The operator of a mask aligner swings its lamp house about a vertical column, by a handle on a collar. This part is the handle's arm.

- Datum: the column's axis. The collar has a radial M10 x 1 thread at the bottom of a 17 mm counterbore, whose flat seat lies 28.5 mm from the axis. The column's surface is 9.5 mm further in and must not be touched.
- The outer end takes a 30 mm plastic ball knob, M8, threaded 16 mm deep; its centre sits 13 mm beyond the arm.
- Swinging takes 2.7 N m, with no more than 20 N at the ball.
- A careless 100 N shove at the ball must not bend it.
- The ball's centre stays within 160 mm of the axis.
- 30 a year, indoors, handled daily.

To swing 2.7 N m with 20 N, the ball has to sit at least 135 mm from the axis. An arm of 104 mm puts it at 28.5 + 104 + 13 = 145.5 mm, and the hand then pushes with about 19 N.

The weakest place is the relief behind the M10 thread, 8.4 mm across. A 100 N shove acts 117 mm away: 11.7 N m over 58 mm³ gives about 200 MPa. That rules out soft aluminium and suits steel C45. At the ball's M8 thread the relief is 6 mm, but the lever is only 13 mm and the stress about 60 MPa.

The bar is 16 mm thick, which enters the 17 mm counterbore and gives a broad shoulder to tighten against. The inner stud is 8 mm long, 1.5 mm short of the column; the outer one is 14 mm.

It is turned from bar in one piece and blackened.

The part in FreeCAD (millimetres):

```python
"""Swing lever. The origin lies in the shoulder that meets the collar's seat, 28.5 mm from the column's axis; z points outward to the ball."""

import math

import FreeCAD as App
import Part
from FreeCAD import Vector

RELIEF = {0.5: (0.8, 1), 0.7: (1.1, 1.5), 0.75: (1.2, 2), 0.8: (1.3, 2), 1: (1.6, 2), 1.25: (2, 2.5), 1.5: (2.3, 3), 2: (3, 4)}  # DIN 76, by pitch: under the diameter, wide
LEVER_D = 16
LEVER_L = 104


def section(*points):
    """Half section of a turned piece, from diameters and heights."""
    corners = [Vector(d / 2, 0, z) for d, z in points]
    return Part.Face(Part.makePolygon(corners + corners[:1]))


def stud(d, pitch, tip, shoulder):
    """Half section of a male thread, from its chamfered tip to the relief at its shoulder."""
    under, wide = RELIEF[pitch]
    way = math.copysign(1, shoulder - tip)
    return [(d - under, tip), (d, tip + way * under / 2), (d, shoulder - way * wide), (d - under, shoulder - way * wide), (d - under, shoulder)]


def turned(*points):
    return section(*points).revolve(Vector(0, 0, 0), Vector(0, 0, 1), 360)


result = turned((0, -8), *stud(10, 1, -8, 0), (LEVER_D, 0), (LEVER_D, LEVER_L), *stud(8, 1.25, LEVER_L + 14, LEVER_L)[::-1], (0, LEVER_L + 14))
Part.show(result)
```
